Copper wires fed from a 560 V link lie in the slots of a motor's steel stack and must be insulated from it. The stack is 40 mm long, with sharp edges at its ends, where the wires bend away. Measured from the shaft axis, a slot runs from 26.6 mm, where it is 4.9 mm wide, to its floor at 38 mm, where it is 8.9 mm wide with 1.5 mm corner radii. Wires come in through a narrower mouth on the axis side, which another piece closes from within. The winding is then impregnated and may reach 145 °C. There are 18 slots in each of 5,000 motors a year, so 90,000 pieces.

Every 0.1 mm of insulation takes room from the copper, so the liner is a single 0.25 mm layer of polyester film and fleece, a class F laminate that withstands several kilovolts. It is a U that follows the slot's floor and both flanks and stays open toward the axis for the wires. Its edges end 0.05 mm short of the slot's inner step, so it can't creep into the mouth.

It is 46 mm long and stands 3 mm out of the stack at each end. There it keeps the bending wires off the sharp steel edge and lengthens the path for creeping current.

The blank is cut on a steel-rule die and folded hot over a form of the slot's shape. It then keeps its 1.5 mm corners and lies against the steel without glue, until the resin fixes it.

The model, in CadQuery:

```python
"""Slot liner."""

import math
import cadquery as cq

SHEETS = 80
SHEET_T = 0.5
SLOTS = 18
TOOTH_W = 4.4
SLOT_TOP = 26.6
SLOT_FLOOR = 38
SLOT_ROUND = 1.5
FILM_T, OVERHANG = 0.25, 3  # polyester insulation; the liner stands out of the stack at each end
STACK = SHEETS * SHEET_T
SLOT_PITCH = 360 / SLOTS


def slope(degrees):
    return math.tan(math.radians(degrees))


def polar(radius, degrees):
    return radius * math.cos(math.radians(degrees)), radius * math.sin(math.radians(degrees))


def flipped(side):
    """The other half of an outline that is even about its first axis."""
    return [(u, -v) for u, v in reversed(side)]


def slot_half(u, inset=0):
    """Half the slot's width at u from the axis: the teeth have parallel sides."""
    return u * slope(SLOT_PITCH / 2) - (TOOTH_W / 2 + inset) / math.cos(math.radians(SLOT_PITCH / 2))


LINER_TOP = SLOT_TOP + 0.05
COIL_FLOOR = SLOT_FLOOR - FILM_T
LINER_BEND = (COIL_FLOOR, -slot_half(COIL_FLOOR, FILM_T))

lip = polar(FILM_T, 90 + SLOT_PITCH / 2)
side = [
    LINER_BEND,
    (LINER_TOP - lip[0], lip[1] - slot_half(LINER_TOP)),
    (LINER_TOP, -slot_half(LINER_TOP)),
    (SLOT_FLOOR, -slot_half(SLOT_FLOOR)),
]
liner = (
    cq.Workplane("XY")
    .polyline(side + flipped(side))
    .close()
    .extrude(STACK + 2 * OVERHANG)
    .edges("|Z")
    .edges(">>X[-2]")
    .fillet(SLOT_ROUND - FILM_T)
    .edges("|Z")
    .edges(">X")
    .fillet(SLOT_ROUND)
)

result = liner
```
